This is the last board in the bottom of a chest of drawers, filling the rear 138 mm between two 20 mm oak sides that stand 1,030 mm apart. Nobody sees it, and it should cost little. The lowest drawer's sides slide over it, with about 90 N on it when the drawer is closed and full; its top must lie 20 mm above the base frame, level with the board in front.

Six upright backboards, 16 mm thick, close the case behind it. Their centres are 173 mm apart, and each has two holes for 4 × 35 screws, 75 mm apart and 10 mm above this board's underside. The base frame's 14 mm ledge is screwed up into it with 3.5 × 30 screws, 495 mm either side of the middle and 69 mm from the back. The case sides swell and shrink from front to back with the seasons. Yearly need: 60.

Pine is enough for a hidden board that carries 90 N, and it saves oak. It will wear sooner under the drawer, which I accept. The grain runs from side to side, so that its width changes along with the case sides and the joint is not torn.

Three dovetails at each end, 46 mm apart, tie the sides together. They are 12 mm long, leaving 8 mm of the side outside them, and 16 mm thick under a 4 mm rebate, whose shoulder covers the round ends that a router leaves in the sockets.

The backboards' screws enter the rear edge at mid-thickness: twelve pilots, 2.7 mm in diameter and 19.5 deep, for the 19 mm of screw left beyond a backboard. The two base screws reach 16 mm in from below and stop 4 mm short of the running face.

CAD program (CadQuery, mm):

```python
"""Rear bottom board."""

from math import radians, tan
import cadquery as cq

WIDTH, DEPTH, SIDE_T = 1070, 510, 20
LEDGE_T, BOTTOM_T, BOTTOM_EDGE_W, BOTTOM_BOARDS = 14, 20, 80, 3
BACK_T = 16
BACK_REBATE = 10
BACKBOARDS = 6
LAP = 12
BACK_SCREW_PITCH = 75
TAIL_L = 12
TAIL_W = 24
TAIL_ANGLE = 8
TAIL_REBATE = 4
RELIEF_R, RELIEF_X, RELIEF_Y = 2.5, 1.55, 1.8  # the round cutter's reliefs at the roots of the tails
BOARD_TAILS = (23, 69, 115)
BASE_SCREW_IN = 40
LONG_SCREW = (3.5, 30, 4, 2.4)
CASE_SCREW = (4, 35, 4.5, 2.7)
INNER_W = WIDTH - 2 * SIDE_T
INNER_D = DEPTH - BACK_T
TAIL_ROOT = TAIL_W - 2 * TAIL_L * tan(radians(TAIL_ANGLE))
BOARD_W = (INNER_D - BOTTOM_EDGE_W) / BOTTOM_BOARDS
BACK_PITCH = (INNER_W + 2 * BACK_REBATE - LAP) / BACKBOARDS
BACK_X = [(k - (BACKBOARDS - 1) / 2) * BACK_PITCH for k in range(BACKBOARDS)]
BACK_PAIRS_X = [x + u * BACK_SCREW_PITCH / 2 for x in BACK_X for u in (-1, 1)]
BASE_SCREW_X = WIDTH / 2 - BASE_SCREW_IN


def tailed_board(length, width, thick, centres):
    """A board with dovetails beyond both shoulders; their inner face is rebated, so that the shoulder covers the sockets' round ends."""
    x = length / 2
    board = cq.Workplane("XY").box(length, width, thick, centered=(True, False, False))
    for y in centres:
        # one strip across the board carries the tails at both ends
        tails = (
            cq.Workplane("XY", origin=(0, y, 0))
            .polyline([
                (x, -TAIL_ROOT / 2), (x + TAIL_L, -TAIL_W / 2),
                (x + TAIL_L, TAIL_W / 2), (x, TAIL_ROOT / 2),
                (-x, TAIL_ROOT / 2), (-x - TAIL_L, TAIL_W / 2),
                (-x - TAIL_L, -TAIL_W / 2), (-x, -TAIL_ROOT / 2),
            ])
            .close()
            .extrude(thick - TAIL_REBATE)
        )
        board = board.union(tails)
    reliefs = (
        cq.Workplane("XY")
        .pushPoints([(u * (x + RELIEF_X), y + v * (TAIL_ROOT / 2 + RELIEF_Y)) for y in centres for u in (-1, 1) for v in (-1, 1)])
        .circle(RELIEF_R)
        .extrude(thick)
    )
    return board.cut(reliefs)


def pilots(workplane, points, screw, through):
    """Pilot holes from the workplane along its normal."""
    return workplane.pushPoints(points).circle(screw[3] / 2).extrude(screw[1] - through + 0.5)


def make_bottom_board():
    board = tailed_board(INNER_W, BOARD_W, BOTTOM_T, BOARD_TAILS)
    base_points = [(x, BOARD_W / 2) for x in (-BASE_SCREW_X, BASE_SCREW_X)]
    return board.cut(pilots(cq.Workplane("XY"), base_points, LONG_SCREW, LEDGE_T))


far_edge = cq.Workplane("XZ", origin=(0, BOARD_W, 0))
back_points = [(x, BOTTOM_T / 2) for x in BACK_PAIRS_X]

result = make_bottom_board().cut(pilots(far_edge, back_points, CASE_SCREW, BACK_T))
```
